In a snap mechanism a spring-loaded plunger presses a roller on a cam 6.35 mm thick and gives way by 12 mm as the cam's tip passes; a product has two, so 1,000 a year. Behind the roller's axis, with the plunger at rest, lie a guide pin of 8 mm at 14, which runs in slots of two plates 39 apart, and the near face of a loose spring abutment at 89, which is 6.35 thick with a 12.2 hole; the roller is 16 across and 8 wide on an 8 mm pin. The spring, 20 outside and 12.8 inside, is 81.5 long when free and 68 as fitted, pushes with 476 to 900 N, and must be held compressed by some means while the plates are put together; the cam also pushes the roller sideways with up to 0.7 kN.

The plunger is a turned C45 shaft with a milled fork. Its head is 18 across and ends 21 mm behind the roller's axis, which leaves the spring its 68 to the abutment. The stem, 11.9 across, guides both spring and abutment.

The fork's slot is 8.3 wide for the roller. It stops 1 short of the roller's rim, so the cam meets the roller first. Both pin holes are reamed to 7.98, so that the pins stay put.

Sideways, 0.7 kN on the roller levers about the guide pin and loads the abutment's hole with 0.7 x 14 / 63 = 0.16 kN when the spring is fully pressed. That bends the stem at its shoulder with 8.7 N m, or 53 MPa.

An M6 thread, 26 deep, enters the stem's end. A screw M6 x 25 with a wide washer, 18 across and 1.6 thick, starts 8 deep there, draws the abutment down and cages the spring. An ordinary M6 washer must not be used: it is 12 across, and would slip through the abutment's 12.2 hole and let the spring fly. The stem ends 2 inside the abutment's outer face, so the screw can pull slightly past the fitted length and leave the abutment loose for assembly.

CAD program (build123d, mm):

```python
"""Plunger."""

from functools import cache
from build123d import *

PLATE_1_4 = 6.35
PIN_SEAT = 7.98
SHAFT_D = 12
ROLLER_R = 28
ROLLER_D = 16
ROLLER_W = 8
PLUNGER_D = 18
PLUNGER_PIN = 14
PLUNGER_HEAD = 21
SEAT_R = 117
CAGE_THREAD, CAGE_DRAW = 26, 2  # M6 in the stem's end, and how far past its fitted length a screw there can draw the spring
X, Y, Z = Vector(1, 0, 0), Vector(0, 1, 0), Vector(0, 0, 1)


def outline(points):
    """A closed sketch through (a, b) or (a, b, corner radius)."""
    with BuildSketch() as sketch:
        with BuildLine():
            Polyline([p[:2] for p in points], close=True)
        make_face()
        for p in points:
            if len(p) > 2 and p[2]:
                fillet(sketch.vertices().sort_by_distance((*p[:2], 0))[0], p[2])
    return sketch.sketch


def rects(w, h, places=((0, 0),), r=0):
    with BuildSketch() as sketch:
        with Locations(*places):
            RectangleRounded(w, h, r) if r else Rectangle(w, h)
    return sketch.sketch


def circles(d, places=((0, 0),)):
    with BuildSketch() as sketch:
        with Locations(*places):
            Circle(d / 2)
    return sketch.sketch


def pad(sketch, axis, start, end, draft=0, mode=Mode.ADD):
    """Extrudes a sketch along X (drawn in y, z), Y (x, z) or Z (x, y); with draft it narrows toward the end."""
    plane = Plane.YZ.offset(start) if axis is X else Plane.XZ.offset(-start) if axis is Y else Plane.XY.offset(start)
    way = axis * (end - start)
    solids = [Solid.extrude(plane * face, way) for face in sketch.faces()]
    if draft:
        solids = [solid.draft(solid.faces() - solid.faces().filter_by(plane), Plane(plane.origin, z_dir=way), draft) for solid in solids]
    add(solids, mode=mode)


def pocket(sketch, axis, start, end, draft=0):
    pad(sketch, axis, start, end, draft, Mode.SUBTRACT)


def turned(points, mode=Mode.ADD):
    """Revolves a profile of (radius, z) about Z."""
    revolve(Plane.XZ * outline(points), Axis.Z, mode=mode)


def stepped(steps, start=0, edge=0.5):
    """Turns a shaft along Z from (diameter, z where it ends), with both ends chamfered."""
    points, z = [], start
    for d, end in steps:
        points += [(d / 2, z), (d / 2, end)]
        z = end
    first, last = points[0][0], points[-1][0]
    turned([(0, start), (first - edge, start), (first, start + edge), *points[1:-1], (last, z - edge), (last - edge, z), (0, z)])


PLUNGER_ENDS, PLUNGER_STEM, FORK = (-7, SEAT_R - ROLLER_R + PLATE_1_4 - CAGE_DRAW), SHAFT_D - 0.1, (ROLLER_W + 0.3, ROLLER_D / 2 + 1)


@cache
def make_plunger():
    """A fork for the roller at z = 0, and a stem that guides the spring. An M6 screw and a wide washer in its end cage the spring until the plates are shut."""
    start, end = PLUNGER_ENDS
    with BuildPart() as part:
        stepped([(PLUNGER_D, PLUNGER_HEAD), (PLUNGER_STEM, end)], start)
        pocket(rects(FORK[0], 2 * PLUNGER_D), Z, start, FORK[1])
        pocket(circles(PIN_SEAT, [(0, 0), (0, PLUNGER_PIN)]), X, -PLUNGER_D, PLUNGER_D)
        pocket(circles(6), Z, end, end - CAGE_THREAD)
    return part.part


result = make_plunger()
```
